This piece closes the rear of a built-in motor in a robot arm: it centres the 56 mm stator, keeps it from turning and holds a resolver that is set by rotation. Measured rearward from the end of the stator's stack, the 50 mm winding head reaches 6 mm; a terminal tab 9.6 mm wide reaches 5.5 mm and stands out to a radius of 38 mm, and its 6 mm lead leaves rearward at a radius of 34.5 mm; and the resolver, 37 mm in diameter, lies at 13 to 25 mm, with a 24 mm shaft collar turning in front of it. Four M4 screws on a 48 mm square draw it toward a block beyond the stator, the arm leaves 34 mm from the axis below, 35 mm above, under a cover that lifts off, and 65 mm to each side, but only 57 mm to each side from 9 mm below the axis, 46 mm from 15.5 mm below and 30.5 mm from 18 mm below downward, and we need 200 a year.

The stator has no case of its own, so it is clamped between this piece and the block beyond it. A 56 mm seat, 3 mm deep, centres the stack, and a 51 mm room behind it clears the winding's end by 1 mm.

The flange is 60 mm square and 15 mm thick, which leaves 4 mm to the arm below and 0.5 mm on each side at its lower edge. On one side a lug reaches out to 42 mm. Its 10 mm slot holds the 9.6 mm tab and so stops the stator from turning. The slot is open at the side, so the lead is laid in rather than threaded.

A 46 mm round boss carries the resolver in a 37 mm seat. Its 4.5 mm wall takes two M3 set screws, one above and one below. Once the resolver is set, only the upper one can be tightened, with the cover off: the 11 mm between the boss and the arm below is too little for a common 1.5 mm hex key. The upper one holds the resolver alone, pressed against the far side of its seat, and the lower one stays slack or is left out. The 30 mm hole between the two seats clears the turning collar by 3 mm.

All this is milled from one block of 6061.

CAD program (OpenSCAD, mm):

```openscad
// Y end housing. z runs forward along the motor's axis, with the rear end of the stator's stack at z = 40; x points along the lug.

$fn = 96;
eps = 0.01;

clear_4 = 4.5;
lead_in = 0.5;

block_register = 3;
block_room = 51;
block_tie = 24;

stator_d = 56;
stator_z0 = 40;
stator_head_l = 6;

resolver_d = 37;
resolver_z1 = 27;
resolver_set_z = 19;
set_d = 3;

square_w = 60;
flange = 28;
boss = 46;
z0 = 8;
web = 30;
lug = [42, 9];
lug_r = 6.5;
slot = 10;
slot_r = 3.2;
lead_r = 34.5;

face = stator_z0 + block_register;
floor_z = stator_z0 - stator_head_l - 1;

module octagon(half, cut) {
    polygon([
        [half - cut, -half], [half, cut - half], [half, half - cut], [half - cut, half],
        [cut - half, half], [-half, half - cut], [-half, cut - half], [cut - half, -half]
    ]);
}

// A hole down from the origin, open at the top.
module drill(d, depth) {
    translate([0, 0, -depth])
        cylinder(d = d, h = depth + eps);
}

// A reamed or bored hole with its lead-in.
module seat(d, depth) {
    drill(d, depth);
    translate([0, 0, -lead_in])
        cylinder(r1 = d / 2, r2 = d / 2 + lead_in + eps, h = lead_in + eps);
}

// A slot with round corners, from x0 out through the end of the lug.
module side_slot(x0, bottom) {
    translate([0, 0, bottom])
        linear_extrude(face - bottom + eps)
            offset(r = slot_r) offset(delta = -slot_r)
                translate([x0, -slot / 2])
                    square([square_w - x0, slot]);
}

module flange_plate() {
    translate([0, 0, flange])
        linear_extrude(face - flange)
            offset(r = -lug_r) offset(delta = lug_r)
                union() {
                    octagon(square_w / 2, 2);
                    translate([0, -lug[1]])
                        square([lug[0], 2 * lug[1]]);
                }
}

module boss_body() {
    rotate_extrude()
        polygon([
            [0, z0], [boss / 2 - lead_in, z0], [boss / 2, z0 + lead_in],
            [boss / 2, flange + eps], [0, flange + eps]
        ]);
}

difference() {
    union() {
        flange_plate();
        boss_body();
    }

    translate([0, 0, face]) {
        seat(stator_d, block_register);
        drill(block_room, face - floor_z);
    }
    side_slot(web / 2 + 2, floor_z);  // clocks the stator by its terminal tab
    translate([0, 0, face])
        drill(web, face - z0 + eps);
    translate([0, 0, z0])
        rotate([180, 0, 0])
            seat(resolver_d, resolver_z1 - z0);
    side_slot(lead_r - slot / 2, flange - eps);  // the lead is laid in from the side

    for (x = [-block_tie, block_tie], y = [-block_tie, block_tie])
        translate([x, y, face])
            drill(clear_4, face - flange + eps);

    // set screws, one on each side of the resolver
    translate([0, 0, resolver_set_z])
        rotate([90, 0, 0])
            cylinder(d = set_d, h = boss + 2 * eps, center = true);
}
```
